Front shell of a floor dock into which a cleaning robot drives nose first: hood, cheeks and end wall. Mains parts lie inside. Datum: parked robot's centre, on the floor; y into the dock, z up.

- Robot: nose radius 176; turret to z 107 at |x| < 31, y 68 to 131. The foremost tuft of each side brush reaches into a cheek at |x| 141 to 150, as far as y 157, up to z 10.5.
- Base: top at z 10. On it a dust duct, up to z 15.5, passes through the foot of the end wall at x 75 to 112.
- Inner frame: legs at |x| 126.5 to 149.5, y 157.5 to 188.5, soles at z 13.5; screws rise into them at (±138, 166) and (±138, 180).
- Rear shell: meets this one at y 193 at z 226, leaning to y 190.7 at z 10. Its wet bay keeps pumps and hoses apart from the mains parts; the bay's side walls, |x| 61 to 64 and up to z 95, reach forward to y 184, just behind the end wall.
- Bag chamber: its rim, |x| up to 151, fills the top at z 222.5 to 226.
- Through the end wall: two 8 mm nozzle shanks at x ±28, z 40.1; 5 mm infrared diodes at x -6, 6 (senders) and 18, z 60.
- Blower exhaust arrives at |x| 45 to 120, y 127 to 153, z 121.

The robot may push with 30 N. Stay within 350 wide. 30,000 a year.

Mains parts inside call for a flame-retardant grade, and a deep shell with this many openings calls for a moulding: PC-ABS V0 with 3.5 mm walls and 0.6 degrees of draft.

The hood's underside is at z 116, which leaves 9 mm over the turret. The end wall stands at about y 185, 9 mm beyond the robot's nose, and is flat where the nozzles sit, so that both point straight at the robot. Their holes are 8.1 mm, the diodes' 5.1 mm. A fin between the two senders, 2 mm thick at their height, parts their beams.

Exhaust leaves downward through 22 slots of 3 x 24 mm, about 1,500 mm² together, and through five small vents in each side. Slots under the hood stay out of sight and don't blow at the user.

Each cheek has a 3.5 mm foot that fills the gap between base and leg, z 10 to 13.5. The leg's screws pass through it and clamp it, so the shell needs no screws of its own.

CAD program (build123d, mm):

```python
"""Front housing."""

import math
from build123d import *

WALL = 2
DOCK_WALL = 3.5
DRAFT = 0.6
CLEAR = 3.2
NOZZLE_SEAT = 5.1
WHEEL_Y = -10
WHEEL_R = 34
CASTOR_Y = 137
CASTOR_R = 13
CASTOR_TRAIL = 6
FRONT_PORT_X = 28
FRONT_PORT_Y = 162
FRONT_PORT_Z = 31
DOCK_HALF, HOOD_TOP, HOOD_EDGE, HOOD_UNDER, HOOD_Y, HOOD_R = 155, 226, 134, 116, 87, 25
CHEEK_Y = 147
CHEEK_X = 134
BAY_Y = 184
BAY_FLAT = 38
DOCK_SEAM = 193
BASE_Z = 10
PITCH = 1.5  # the wheels stand on tracks, so the docked robot leans forward
TRACK_Z = BASE_Z + (CASTOR_Y - CASTOR_TRAIL - WHEEL_Y) * math.sin(math.radians(PITCH)) - (WHEEL_R - CASTOR_R) * (1 - math.cos(math.radians(PITCH)))
HOOD_VENT_Y, HOOD_VENT_Z = (127, 145), 149
SHELF_Z = 98
WET_HALF = 60
FRONT_SCREWS = [(x, y) for x in (-138, 138) for y in (166, 180)]
LEG_X = (126.5, 149.5)
LEG_Y = (157.5, 188.5)
DUCT_TOP = 15.5
DUCT_CORNERS = [(19, 32, 3), (102, 32, 8), (102, 158, 8), (124, 178, 8), (124, 204, 8), (96, 204, 8), (74, 168, 8), (74, 56, 8), (19, 56, 3)]
BEACON_X = 6
RECEIVER_X = 18
BEACON_Z = 60


def tan(angle):
    return math.tan(math.radians(angle))


def sketch(edges):
    face = Face(Wire(edges))
    return face if face.normal_at().Z > 0 else -face


def poly(*corners):
    """An outline through (u, v) or (u, v, corner radius); ("arc", u, v) is a point on an arc between its neighbours."""
    ends, edges, first = [], [], int(corners[0][0] == "arc")
    corners = corners[first:] + corners[:first]
    for before, here, after in zip(corners[-1:] + corners, corners, corners[1:] + corners[:1]):
        if here[0] == "arc":
            ends[-1] += [Vector(here[1:])]
            continue
        at = Vector(here[:2])
        ends.append([at, at])
        if len(here) > 2 and here[2]:
            a, b = (Vector(before[:2]) - at).normalized(), (Vector(after[:2]) - at).normalized()
            half = math.acos(a.dot(b)) / 2
            ends[-1] = [at + a * (here[2] / math.tan(half)), at + b * (here[2] / math.tan(half))]
            edges.append(Edge.make_three_point_arc(ends[-1][0], at + (a + b).normalized() * (here[2] / math.sin(half) - here[2]), ends[-1][1]))
    for here, after in zip(ends, ends[1:] + ends[:1]):
        edges.append(Edge.make_three_point_arc(*here[1:], after[0]) if len(here) > 2 else Edge.make_line(here[1], after[0]))
    return sketch(edges)


def rect(u0, u1, v0, v1, r=0, inset=0):
    (u0, u1), (v0, v1) = sorted((u0, u1)), sorted((v0, v1))
    return poly((u0 + inset, v0 + inset, r), (u1 - inset, v0 + inset, r), (u1 - inset, v1 - inset, r), (u0 + inset, v1 - inset, r))


def tile(u, v, wide, deep, r=0):
    return rect(u - wide / 2, u + wide / 2, v - deep / 2, v + deep / 2, r)


def disc(d, u=0, v=0):
    return sketch([Edge.make_circle(d / 2, Plane.XY.shift_origin((u, v, 0)))])


def discs(d, places):
    return [disc(d, *at) for at in places]


def mirrored(*half):
    """An outline that is symmetric about u = 0, from its right half."""
    return poly(*half, *[(c[0], -c[1], c[2]) if c[0] == "arc" else (-c[0], *c[1:]) for c in half[::-1] if c[0] != 0 and c[:2] != ("arc", 0)])


def shrunk(corners, t):
    """An anticlockwise outline of (u, v, corner radius), t inside itself."""
    moved = []
    for before, (u, v, r), after in zip(corners[-1:] + corners, corners, corners[1:] + corners[:1]):
        a, b = Vector(u - before[0], v - before[1]).normalized(), Vector(after[0] - u, after[1] - v).normalized()
        shift = (a + b) * (t / (1 + a.dot(b)))
        moved.append((u - shift.Y, v + shift.X, r and r - math.copysign(1, a.cross(b).Z) * t))
    return poly(*moved)


def prism(face, start, end, draft=DRAFT, along="Z"):
    """A sketch extruded from one level to another, shrinking by the draft. Its u, v are x, y along Z; y, z along X; x, z along Y."""
    plane, way = {"Z": (Plane.XY, 1), "X": (Plane.YZ, 1), "Y": (Plane.XZ, -1)}[along]
    reach = (end - start) * way
    solid = Solid.extrude_taper(face, (0, 0, abs(reach)), draft) if draft else Solid.extrude(face, (0, 0, reach))
    if solid.center().Z * reach < 0:
        solid = solid.mirror(Plane.XY)
    return solid.moved(plane.offset(start * way).location)


def pad(faces, start, end, draft=DRAFT, along="Z", mode=Mode.ADD):
    add([prism(face, start, end, draft, along) for face in (faces if isinstance(faces, list) else [faces])], mode=mode)


def pocket(faces, start, end, draft=DRAFT, along="Z"):
    pad(faces, start, end, draft, along, Mode.SUBTRACT)


def holes(d, places, start, end, along="Z"):
    pocket(discs(d, places), start, end, 0, along)


def both_sides(places):
    return [(side * x, y) for side in (-1, 1) for x, y in places]


def sharp_edges(solid, way=1):
    """The sharp inside corners of a solid, or with way -1 its outside ones."""
    met, found = {}, []
    for face in solid.faces():
        for edge in face.edges():
            normal = face.normal_at(edge @ 0.5)
            if edge in met and way * met[edge].cross(normal).dot(edge % 0.5) > 0.6:
                found.append(edge)
            met[edge] = normal
    return found


def rounded(room, r, where=lambda at: True):
    """A room to cut away, which leaves round inside corners."""
    return room.fillet(r, [edge for edge in sharp_edges(room, -1) if where(edge @ 0.5)])


ROBOT = Pos(0, WHEEL_Y, TRACK_Z + WHEEL_R) * Rot(-PITCH, 0, 0) * Pos(0, -WHEEL_Y, -WHEEL_R)
_, NOZZLE_Y, NOZZLE_Z = (ROBOT * Pos(0, FRONT_PORT_Y + 2, FRONT_PORT_Z)).position
CORNER_R = DOCK_WALL / 2


def seam_y(z):
    return DOCK_SEAM - (HOOD_TOP - z) * tan(DRAFT)


def channel_plan(t=0):
    """The dust's way from the port to the riser, 24 x 11 at the least: a hump on the base plate, open underneath."""
    return shrunk(DUCT_CORNERS, -t)


def tuft_room(side, top):
    """The docked robot leans forward, and the foremost tuft of each brush lies here"""
    return prism(rect(side * 136, side * 150.1, 141, 158), BASE_Z - 0.8, top, 0)


def bay_plan(t):
    """What lies behind the bay wall, which is flat where the nozzles sit."""
    plan = mirrored((BAY_FLAT + 0.2 * t, BAY_Y + t), ("arc", 90 + 0.3 * t, BAY_Y - 14.5 + t), (CHEEK_X + 0.3 * t, CHEEK_Y + t), (170, CHEEK_Y + t), (170, 280))
    return plan.fillet_2d(30, plan.vertices().sort_by_distance((0, BAY_Y, 0))[:2])


def bay_body(t):
    return prism(bay_plan(t), HOOD_UNDER + t + 8, -5)


def hood_body(t):
    """Hood, cheeks and bay wall as one solid, t under their skin."""
    shell = prism(rect(-DOCK_HALF + t, DOCK_HALF - t, HOOD_Y + t, 260, HOOD_R - t), HOOD_TOP, BASE_Z - t)
    levels = ((HOOD_EDGE + 6 + t, DOCK_HALF + 5, HOOD_Y - 4, HOOD_R + 3), (HOOD_UNDER + t, DOCK_HALF, HOOD_Y + 15, 55))
    bevel = Solid.make_loft([rect(-x + t / 2, x - t / 2, y + t / 2, 330, r).outer_wire().moved(Pos(Z=z)) for z, x, y, r in levels], ruled=True)
    roof = prism(rect(-180, 180, 60, 300), HOOD_UNDER + t, 240, 0)
    bay = roof.fuse(bay_body(t))
    return shell & bevel.fuse(prism(rect(-170, 170, 60, 280), levels[0][0], 240, 0), bay.fillet(1.2 + t / 2, sharp_edges(bay)) - roof)


def seam_cutter():
    return prism(rect(-200, 200, 0, DOCK_SEAM + 10 * tan(DRAFT)), HOOD_TOP + 10, -10)


def hood_vents():
    return [rect(*HOOD_VENT_Y, z, z + 2) for z in (HOOD_VENT_Z + 4 * k for k in range(5))]


def bay_holes():
    """Seats of the two water nozzles, the two beacons and the receiver"""
    eyes = discs(NOZZLE_SEAT, [(x, BEACON_Z) for x in (-BEACON_X, BEACON_X, RECEIVER_X)])
    return [prism(face, BAY_Y - 3, 240, 0, "Y") for face in discs(8.1, both_sides([(FRONT_PORT_X, NOZZLE_Z)])) + eyes]


def hood_openings():
    """Along the pull: the blower's outlets under the hood, and notches over the duct and the two tufts"""
    outlets = [prism(tile(side * x, 140, 3, 24, 1), HOOD_UNDER + DOCK_WALL, HOOD_UNDER) for side in (-1, 1) for x in range(48, 119, 7)]
    return outlets + [prism(channel_plan(WALL + 1), BASE_Z, DUCT_TOP + 0.2, 6)] + [tuft_room(side, BASE_Z + 2.5) for side in (-1, 1)]


with BuildPart() as p:
    add(hood_body(0))
    add(rounded(hood_body(DOCK_WALL), CORNER_R, lambda at: BASE_Z < at.Z < HOOD_TOP - 1), mode=Mode.SUBTRACT)
    add(seam_cutter(), mode=Mode.INTERSECT)
    pad([rect(side * (LEG_X[0] + 4), side * 151.6, LEG_Y[0] + 2, LEG_Y[1] - 1, 2) for side in (-1, 1)], BASE_Z, BASE_Z + DOCK_WALL)  # feet, clamped between base and frame
    holes(CLEAR, FRONT_SCREWS, BASE_Z, BASE_Z + DOCK_WALL)
    pad(rect(-1.6, 1.6, BAY_Y - 6, BAY_Y + 1.6), HOOD_UNDER + 1, BEACON_Z - 8)  # parts the two beacons' beams
    add([prism(rect(side * (WET_HALF - 3.4), side * (WET_HALF - 0.4), 170, seam_y(BASE_Z) - 0.3), BASE_Z, SHELF_Z - DOCK_WALL - 2.5) & bay_body(DOCK_WALL / 2) for side in (-1, 1)])  # these lap the wet bay's walls
    add(bay_holes() + hood_openings(), mode=Mode.SUBTRACT)
    for side in (-1, 1):
        pocket(hood_vents(), side * 149, side * 160, 0, "X")

result = p.part
```
